An optical angle sensor at the rear of a motor needs one part to hold its light source below a spinning glass disc and its circuit board above. z is measured from the motor's rear deck, on the shaft's axis.

- The deck has a pilot 16 mm across and 2 mm high, and three M2.5 threads on a 39 mm circle at 0, 120 and 240°.
- The disc is 32 mm across, from z 5.5 to 6.5.
- Light source: a 4.7 mm can, 3.4 mm high with its lens, at x -12.5, y 0, facing up. Its leads leave outward.
- Board: 46 mm across, 1.6 mm thick. The detector hangs 2.1 mm below it, over the light, and must clear the disc by 0.5 to 0.9 mm.
- The board must go on one way only and sit true to the shaft.
- Free room: 47 mm across.
- About 95 °C; 100,000 a year.

Detector, disc and light must line up at 95 °C, so the carrier is moulded in PPS with 40% glass, which keeps its size when warm. Moulding alone won't centre it well enough: the bore is reamed to 16.02 mm, 0.02 mm over the pilot.

The height follows from the stack: 6.5 for the disc, 0.7 of gap and 2.1 for the detector make 9.3 mm. A floor and ring wall of about 1.5 mm join everything, and the disc turns inside.

Three 5.8 mm posts carry the board and let one set of screws clamp board and carrier to the deck. Two 1.96 mm pegs fit 2 mm holes in the board. They stand at 60 and 270°, not opposite each other, so the board fits one way only.

A cup with a 4.9 mm bore places the light, whose lens ends 0.6 mm below the disc. The can has 0.2 mm of play in it, so it is glued in, or it could rise into the disc. A slot in the cup and a 9 mm gap in the wall let the leads out.

The part in CadQuery (millimetres):

```python
"""Encoder carrier."""

import math
import cadquery as cq

EDGE = 0.3  # broken edges and lead-ins
MOULD_PLAY = 0.1  # on each side, where a moulded bore fits over something
MOULD_DRAFT = 1
CLEAR = {2: 2.4, 2.5: 2.9, 3: 3.4, 5: 5.5}
DECK_PILOT_D = 16
OPTICS_PLAY = 0.02
TRACK_R = 12.5
CARRIER_D, CARRIER_H, CARRIER_WALL, CARRIER_GAP = 42, 9.3, 1.5, 9  # leaves 0.7 between disc and detector
CARRIER_PCD = 39
CARRIER_POST = 5.8
CARRIER_M = 2.5
PEG_D = 1.96
PEG_H = 2
PEG_POST = 3.6
PEG_ANGLES = (60, 270)
EMITTER_D = 4.7
CUP_D, CUP_H, CUP_SLOT = 6.9, 4, 3.2


def polar(radius, angle):
    return radius * math.cos(math.radians(angle)), radius * math.sin(math.radians(angle))


def hole_circle(pcd, count, start=0):
    return [polar(pcd / 2, start + 360 * k / count) for k in range(count)]


def slope(angle):
    return math.tan(math.radians(angle))


def level(z):
    return cq.Workplane("XY", origin=(0, 0, z))


CARRIER_HOLES = hole_circle(CARRIER_PCD, 3)
PEGS = [polar(CARRIER_PCD / 2, angle) for angle in PEG_ANGLES]


def circles(places, diameter, z=0):
    return level(z).pushPoints(places).circle(diameter / 2)


CARRIER_BORE = DECK_PILOT_D + OPTICS_PLAY

r, lean = CARRIER_D / 2, CARRIER_H * slope(MOULD_DRAFT)
carrier = (
    cq.Workplane("XZ")
    .polyline([
        (CARRIER_BORE / 2 + EDGE, 0),
        (r, 0),
        (r - lean, CARRIER_H),
        (r - CARRIER_WALL, CARRIER_H),
        (r - CARRIER_WALL - lean, CARRIER_WALL),
        (CARRIER_BORE / 2, CARRIER_WALL),
        (CARRIER_BORE / 2, EDGE),
    ])
    .close()
    .revolve(360, (0, 0, 0), (0, 1, 0))
)

# gap for the emitter's leads
gap = (
    level(CARRIER_H)
    .center(-r, 0)
    .rect(CARRIER_GAP, CARRIER_GAP)
    .extrude(CARRIER_WALL - CARRIER_H, taper=MOULD_DRAFT)
)

# the emitter's cup
cup = (
    level(CARRIER_WALL)
    .center(-TRACK_R, 0)
    .circle(CUP_D / 2)
    .circle(EMITTER_D / 2 + MOULD_PLAY)
    .extrude(CUP_H - CARRIER_WALL)
    .cut(
        level(CARRIER_WALL)
        .center(-TRACK_R - CUP_D / 2, 0)
        .rect(CUP_D, CUP_SLOT)
        .extrude(CUP_H - CARRIER_WALL)
    )
)

carrier = (
    carrier.cut(gap)
    .union(circles(CARRIER_HOLES, CARRIER_POST).extrude(CARRIER_H, taper=MOULD_DRAFT))
    .cut(circles(CARRIER_HOLES, CLEAR[CARRIER_M], CARRIER_H).extrude(-CARRIER_H, taper=0.6))
    .union(circles(PEGS, PEG_POST).extrude(CARRIER_H, taper=MOULD_DRAFT))
    .union(circles(PEGS, PEG_D, CARRIER_H).extrude(PEG_H))
    .edges(">Z")
    .chamfer(EDGE)
    .union(cup)
)

result = carrier
```
